Cartons and small parts rub along a conveyor's side guides, and this strip is the surface they touch. It slides endwise onto a 914 mm aluminium rail and covers it from end to end. Measured from the rail's front face, the rail has a flange 16 mm high and 2 mm thick, then a neck 6 mm high and 3 mm long, then a body 16 mm high.

An M3 thread at mid-length, on the rail's centre line, is there to stop the strip from creeping along. Nothing may stand proud of the rubbing surface. The guide can be lowered until the strip touches the belt, and goods must not catch on the metal rail. The hall is dry, between 5 and 40 °C. Each conveyor uses two, which makes 2,000 a year.

HDPE slides easily against cardboard and extrudes to a constant section, so the strip only needs cutting to 914 mm and one countersunk hole.

It is 24 mm high, 4 mm past the rail above and below, so goods meet plastic first. The wall in front of the rail is 2.5 mm thick. Behind the flange, two lips 2.1 mm thick reach 2.7 mm inward on each side and hold the strip on. The groove has 0.4 mm of play in height and depth, so a long strip still slides on by hand. The outer corners are rounded to 1.5 mm.

A single M3 screw at mid-length leaves both ends free to grow. HDPE expands far more than aluminium, about 1 mm more at each end for 20 °C, and screws at the ends could make the strip buckle. The countersink, 6.9 mm across, keeps the head just below the surface.

The model, in CadQuery:

```python
"""Rail facing. x runs from the rail's back toward the goods, with the rail's front face at x = RAIL_D; z runs along the rail from mid-length."""

import cadquery as cq

LENGTH = 914
M3_CLEAR = 3.4
RAIL_H = 16
RAIL_D = 15.5
FACING_H = 24
FACING_D = 18
FACING_PLAY, FACING_SINK = 0.4, 6.9  # one countersunk screw keeps each facing from creeping


def rail_slot(depth, height):
    return cq.Workplane("XY", origin=(RAIL_D - depth, 0, 0)).box(
        depth, height, LENGTH, centered=(False, True, True)
    )


facing = (
    cq.Workplane("XY", origin=(FACING_D - 3.5, 0, 0))
    .box(7, FACING_H, LENGTH)
    .edges("|Z")
    .fillet(1.5)
    .cut(rail_slot(2 + FACING_PLAY, RAIL_H + FACING_PLAY))
    .cut(rail_slot(10, RAIL_H - 5))
)

facing = (
    facing.copyWorkplane(cq.Workplane("YZ", origin=(FACING_D, 0, 0)))
    .pushPoints([(0, 0)])
    .cskHole(M3_CLEAR, FACING_SINK, 90)
)

result = facing
```
